A stepper has to be mounted on the end of a ball screw housing so that a technician can take it off with hand keys. It works in vacuum, and no air may be trapped. Everything is centred on the screw's axis.
- Motor: NEMA 17 face, 22 mm pilot 2 mm high, four M3 threads in the motor on a 31 mm square; body up to 42.3 mm square; 0.3 N m.
- The motor's 20 mm shaft must reach at least 9.5 mm past the housing's face.
- Housing: flat face 60 mm wide, a 28 mm H7 register 11 mm deep, four M3 threads on 51 mm across x 26 mm high. Its walls leave no way to the motor's screws from inside.
- Room: 21.5 mm above the axis, 29 mm below it, 70 mm wide.
- Needed: 200 a year.

The motor's threads face the housing, so its screws must go in from that side before the plate is fitted. That gives two screw patterns from opposite faces: the motor's on 31 square, sunk 2.3 mm for low heads, and the housing's on 51 x 26, outside even a 42.3 mm motor, sunk 3.3 mm from the motor's side.

At 6 mm thick the plate keeps 3.7 and 2.7 mm under those heads, and the shaft still reaches 14 mm past the housing's face. A spigot 27.97 in diameter and 2.5 long centres it in the 28 register. The 22 pilot bore goes right through.

I mill it from 420 stainless, with spigot, its face and pilot bore in one set-up so that the motor lines up with the screw. The housing would seal the motor screws' counterbores, so two grooves 0.5 deep lead from them to the lower edge. All eight screws must be vented ones, with a bore through them and a groove under the head, or air would stay past their tips and round their shanks.

The part in build123d (millimetres):

```python
"""Motor plate. Z runs from the housing's face to the motor's, Y up. The motor is screwed to it first, from the spigot's side."""

from build123d import *

CLEAR = {2.5: 2.9, 3: 3.4, 4: 4.5, 5: 5.5}
EDGE = 0.3  # chamfer on edges that a hand meets
VENT_GROOVE_DEPTH = 0.5  # grooves that vent what a joint face would shut in
WIDTH = 60
AXIS_H = 27.5  # ball screw's axis above the housing's underside
HOUSING_H = 47
REGISTER_D = 28
PLATE_T, PLATE_H = 6, 2 * (HOUSING_H - AXIS_H)
PLATE_HOLES, PLATE_SPIGOT_D, PLATE_SPIGOT_L = (51, 26), REGISTER_D - 0.03, 2.5
MOTOR_SCREW_CBORE_DEPTH, PLATE_VENT_Y, PLATE_VENT_W = 2.3, 17, 4.4
M3_CBORE = 6
M3_CBORE_DEPTH = 3.3
MOTOR_PILOT = 22
MOTOR_HOLES = 31


def corners(a, b):
    return [(i * a / 2, j * b / 2) for i, j in ((-1, -1), (1, -1), (1, 1), (-1, 1))]


MOTOR_POINTS = corners(MOTOR_HOLES, MOTOR_HOLES)
PLATE_POINTS = corners(*PLATE_HOLES)
DOWN = (Align.CENTER, Align.CENTER, Align.MAX)


def facing_down(x, y, z):
    return Plane((x, y, z), x_dir=(1, 0, 0), z_dir=(0, 0, -1))


with BuildPart() as plate:
    with BuildSketch():
        Rectangle(WIDTH, PLATE_H)
    extrude(amount=PLATE_T)
    Cylinder(PLATE_SPIGOT_D / 2, PLATE_SPIGOT_L, align=DOWN)
    # NEMA 17 face: 22 pilot, H7, and clearance holes for M3 on a 31 square
    Hole(MOTOR_PILOT / 2)
    chamfer(plate.edges().group_by(Axis.Z)[-1] + plate.edges().group_by(Axis.Z)[0], EDGE)
    with Locations(*[facing_down(x, y, 0) for x, y in MOTOR_POINTS]):
        CounterBoreHole(CLEAR[3] / 2, M3_CBORE / 2, MOTOR_SCREW_CBORE_DEPTH)
    with Locations(*[(x, y, PLATE_T) for x, y in PLATE_POINTS]):
        CounterBoreHole(CLEAR[3] / 2, M3_CBORE / 2, M3_CBORE_DEPTH)
    # Two grooves vent the motor screws' counterbores at the lower edge
    with BuildSketch():
        with Locations(*[(s * PLATE_VENT_Y, (MOTOR_HOLES - PLATE_H) / 2) for s in (-1, 1)]):
            SlotCenterToCenter(PLATE_H, PLATE_VENT_W, rotation=90)
    extrude(amount=VENT_GROOVE_DEPTH, mode=Mode.SUBTRACT)

result = plate.part
```
